A wheel hub on a field robot runs on two ball bearings on a hollow spindle. A nut has to hold their inner rings.

- The spindle is aluminium with an M30 x 1.5 thread. The thread begins 2 mm outside the outer bearing and ends at 9 mm.
- The bearing is 30 x 47 x 9. Its inner ring is 35.4 mm across at the face; the seal and outer ring beyond that turn and must not be touched.
- A turning spacer with a 42 mm bore surrounds the nut. It slips into the hub's 47 mm bore after the nut is tightened, and comes out before the nut is undone.
- A turning flange closes the space 12.2 mm outside the bearing.
- Thrust: up to 150 N outward, from the wheel's grip in turns.
- It must be tightened from the open end, before the flange goes on, and be removable in service.
- Sealed space, some grease.

Four a year.

A stock M30 bearing nut is 45 mm across and would not enter the 42 mm spacer, so this one is made. It is 38 mm in diameter, which leaves 2 mm all round to the turning spacer.

At four pieces it is turned and threaded from bar. Stainless steel 304 does not rust in a hub that is rarely opened, and is less prone to seize on the aluminium thread than aluminium would be.

It is 8 mm high. The first 2 mm lie over the spindle's relief, so 6 mm engage, or four turns, ample for 150 N. It ends 4.2 mm short of the flange.

Nothing in its shape locks it, and if it worked loose the wheel could slide off. It is therefore set with medium-strength thread-locker, on threads wiped free of grease, and can still be undone in service.

A 1.5 mm chamfer on the inner side reduces the pressing face to 35 mm, so it stays on the 35.4 mm inner ring. There is no room outside for a hook spanner. Four 5 mm notches, 3.5 mm deep, are cut into the outer face for a pin socket, and leave 2 mm of metal to the thread. The socket's 5 mm pins reach out to 44 mm, so it is used with the spacer out.

The part in CadQuery (millimetres):

```python
"""Ring nut."""

import cadquery as cq

LEAD_IN = 0.5
HUB_BEARING = (30, 47, 9)  # 6906
NUT_D = 38
NUT_H = 8
NUT_NOTCH_D = 5
NUT_NOTCH_H = 3.5

ring = (
    cq.Workplane("XY")
    .circle(NUT_D / 2)
    .extrude(NUT_H)
    .faces("<Z").edges().chamfer(1.5)
    .faces(">Z").edges().chamfer(LEAD_IN)
    .faces(">Z").workplane(origin=(0, 0, NUT_H))
    .hole(HUB_BEARING[0])
)

notches = (
    cq.Workplane("XY", origin=(0, 0, NUT_H))
    .polarArray((NUT_D + 1) / 2, 0, 360, 4)
    .circle(NUT_NOTCH_D / 2)
    .extrude(-NUT_NOTCH_H)
)

result = ring.cut(notches)
```
